- Holds one corner of a plastic cover at a distance from a drone's spray tank.
- Datum: the tank's flat rear face, 3 mm HDPE, which must not be pierced.
- The cover's inner face lies 37.5 mm from it. The cover is 2.5 mm thick and is taken off for service; a 3.5 x 13 mm tapping screw comes through it.
- Four bosses share the cover with its flow meter and valves, about 0.8 kg. A hard landing puts 6 N across each one.
- Pesticide may run over it.
- 80,000 a year.

With no hole allowed in the tank, the boss has to be welded on, and HDPE welds only to its own kind. It is moulded round, so it can be spun against the wall until both melt. That takes about 0.5 mm off the foot: a boss moulded 37.5 mm long would end about 37 mm from the tank, 0.5 mm short of the cover. So it is moulded 38 mm long, with a foot 2.5 mm thick, of which the weld leaves 2 mm.

A foot of 20 mm gives the weld its area. Above it the post tapers from 12 to 7.6 mm over the remaining 35.5 mm. The load is small: 6 N at the tip bends the foot with only 0.2 N m.

The post is hollow from below, which keeps its wall near 2 mm and avoids sink marks and long cooling. The last 12 mm has a 2.7 mm pilot hole instead. The screw reaches 10.5 mm into it and cuts its own thread.

CAD program (build123d, mm):

```python
"""Tank boss."""

import math
from functools import cache
from build123d import *

Z = Vector(0, 0, 1)
PILOT = {2.9: 2.3, 3.5: 2.7}
WALL = 2.5
TANK_BACK = 16
COVER_BACK = 56
WELD_MELT = 0.5  # the weld takes this much off the foot, so it is moulded past the tank's face at z = 0


def spot(frame, *point):
    """A point of that frame, in the frame's parent."""
    return (frame * Pos(*point)).position


def way(frame, direction):
    return spot(frame, direction) - frame.position


def outline(corners, on=Plane.XY):
    """A sketch through corners (u, v) or (u, v, radius)."""
    points, arcs, ends = [Vector(c[0], c[1]) for c in corners], [], []
    for k, (here, corner) in enumerate(zip(points, corners)):
        r = corner[2] if len(corner) > 2 else 0
        back, ahead = (points[k - 1] - here).normalized(), (points[(k + 1) % len(points)] - here).normalized()
        half = math.radians(back.get_angle(ahead)) / 2
        ends.append((here + back * (r / math.tan(half)), here + ahead * (r / math.tan(half))))
        if r:
            arcs.append(Edge.make_three_point_arc(ends[k][0], here + (back + ahead).normalized() * (r / math.sin(half) - r), ends[k][1]))
    lines = [Edge.make_line(a[1], b[0]) for a, b in zip(ends, ends[1:] + ends[:1])]
    return on * Face(Wire(lines + arcs))


def turn(corners, place=Location(), mode=Mode.ADD):
    """Revolves a profile of (radius, height) corners about the z axis of place."""
    return revolve(place * outline(corners, Plane.XZ), Axis(place.position, way(place, Z)), mode=mode)


@cache
def make_tank_boss(length=COVER_BACK - WALL - TANK_BACK):
    """Spin-welded to the tank, so that no screw pierces it"""
    with BuildPart() as boss:
        turn([(4, -WELD_MELT), (10, -WELD_MELT), (9.95, 2), (6, 2, 1), (3.8, length), (PILOT[3.5] / 2, length), (PILOT[3.5] / 2, length - 12), (2.6, length - 12)])
    return boss.part


result = make_tank_boss()
```
